- Three of these hold a resolver's stator in the end of a motor. With the screws eased, the stator must turn for setting, then stay put.
- Datum: motor axis and the face of the web that carries the resolver.
- The resolver's flange is 52.4 mm across and stands 1 mm above the web. Above it the body is 48 mm across.
- M4 cap screws, heads 7 mm across, are tapped into the web at radius 31.5, 120° apart.
- Room outward to radius 45.
- The resolver carries weak 4 kHz signals. Vibration, up to about 100 °C.
- 4,500 a year.

A round clamp needs no lining up, and it comes off a lathe complete, so I turn it from bar and part it off. Stainless 303 cuts freely, needs no coating and is practically non-magnetic beside the resolver.

The head is 14 mm across and 2 mm thick. From radius 31.5 it reaches in to 24.5, so it laps the flange by 1.7 mm and stays 0.5 mm off the body.

Under the head is a foot 10 mm across and 0.8 mm high. The flange stands 1 mm proud, so 0.2 mm is open below the foot and the head bears on the flange first. The flange holds up only one side, so the cleat tips by about 1° as the screw is tightened, until the foot's outer edge meets the web. The screw stands 5.3 mm from the flange's rim and 5 mm from that edge, so about half of its force (5/10.3) presses on the flange, and the web takes the rest. The foot stands 0.3 mm clear of the flange's rim, and the stator can turn freely once the screw is eased. The hole is 4.5 mm for the M4.

The part in CadQuery (millimetres):

```python
"""Resolver cleat. Its head laps the resolver's flange, and its foot stands by the flange's rim.

Z is the screw's axis and points away from the web; z = 0 is the head's underside, 1 mm above the web.
"""

import cadquery as cq

CLEAR = {3: 3.4, 4: 4.5, 5: 5.5, 6: 6.6}
CLEAT_HEAD = (14, 2)
CLEAT_FOOT = (10, 0.8)

hole, foot, head = CLEAR[4] / 2, CLEAT_FOOT[0] / 2, CLEAT_HEAD[0] / 2
cleat = (
    cq.Workplane("XY")
    .circle(head)
    .circle(hole)
    .extrude(CLEAT_HEAD[1])
    .union(cq.Workplane("XY").circle(foot).circle(hole).extrude(-CLEAT_FOOT[1]))
)

result = cleat
```
